The nose of a small hire drone hits floors and door frames. Please design the piece that protects the front edge of its main plate and serves as the front landing point.

Take the plate's underside as z = 0 and the craft's centre as origin, nose toward -y. The plate is 3.5 mm thick. Its front edge lies at y = -82.5 out to x = ±4.5, slopes to y = -85.8 at x = ±8.5, and runs on to x = ±16. M2 screws with 3.5 mm heads, 1.1 mm high, come up at (±14, -83) into the frame's posts. The other feet reach z = -3. An air vent in the plate begins at y = -77 and must stay open. Beyond x = ±16, other parts stand from z = 0.8 upward.

Worst case is a nose-first landing of 748 g at 10 g, which is 73 N. Yearly need: 5,000.

This piece should give and spring back, so I mould it in TPU. A hard plastic would pass the knock on to the plate.

A sole 3 mm thick lies under the nose, level with the other feet. It ends at y = -78.5, clear of the vent. Less its screw pockets it has about 200 mm² on the floor, so 73 N is only about 0.4 MPa.

A lip 1.2 mm thick rises in front of the plate's edge and follows its line with 0.25 mm of play, both measured fore and aft. It stops 0.1 mm below the plate's top and at x = ±15, clear of the parts beside it.

The two posts' own screws hold it. Their heads sit in 4 mm pockets over a 1.5 mm floor, so they are 0.4 mm clear of the ground. The mould parts at the face that lies on the plate; the sole leans 3° and the lip 1°, so both draw straight.

The model, in CadQuery:

```python
"""Bumper."""

import math

import cadquery as cq

FOOT_H = 3
BOTTOM_T = 3.5
END_POST_X = 14
END_POST_Y = 83
M2_CLEAR = 2.2
M2_COUNTERBORE = 4
PLATE_END = 85.8
PLATE_PLAY = 0.25
NOSE_EDGE = [(4.5, -82.5), (8.5, -PLATE_END), (16, -PLATE_END)]
BUMPER_X, BUMPER_BACK_Y, BUMPER_LIP_X, BUMPER_LIP_T, BUMPER_FLOOR = 17.3, 78.5, 15, 1.2, 1.5
NOSE_POSTS = [(-END_POST_X, -END_POST_Y), (END_POST_X, -END_POST_Y)]


def across(half):
    """The corners of a whole outline from those of its +x half."""
    return half + [(-x, y) for x, y in reversed(half)]


def nose_line(ahead, end_x):
    return [(x, y - ahead) for x, y in NOSE_EDGE[:-1]] + [(end_x, -PLATE_END - ahead)]


front = PLATE_PLAY + BUMPER_LIP_T

sole = across(nose_line(front, BUMPER_LIP_X) + [(BUMPER_X, -END_POST_Y), (BUMPER_X, -BUMPER_BACK_Y - 1.5), (BUMPER_LIP_X, -BUMPER_BACK_Y)])
sole_top = cq.Wire.makePolygon([cq.Vector(x, y, 0) for x, y in sole], close=True)
sole_bottom = sole_top.offset2D(-FOOT_H * math.tan(math.radians(3)), "intersection")[0].moved(cq.Location((0, 0, -FOOT_H)))
part = cq.Workplane(obj=cq.Solid.makeLoft([sole_top, sole_bottom], True))

lip = across(nose_line(front, BUMPER_LIP_X) + nose_line(PLATE_PLAY, BUMPER_LIP_X)[::-1])
part = part.union(cq.Workplane("XY").polyline(lip).close().extrude(BOTTOM_T - 0.1, taper=1))

counterbores = (
    cq.Workplane("XY", origin=(0, 0, -BUMPER_FLOOR))
    .pushPoints(NOSE_POSTS)
    .circle(M2_COUNTERBORE / 2)
    .extrude(-FOOT_H)
)
holes = cq.Workplane("XY").pushPoints(NOSE_POSTS).circle(M2_CLEAR / 2).extrude(-FOOT_H)

result = part.cut(counterbores).cut(holes)
```
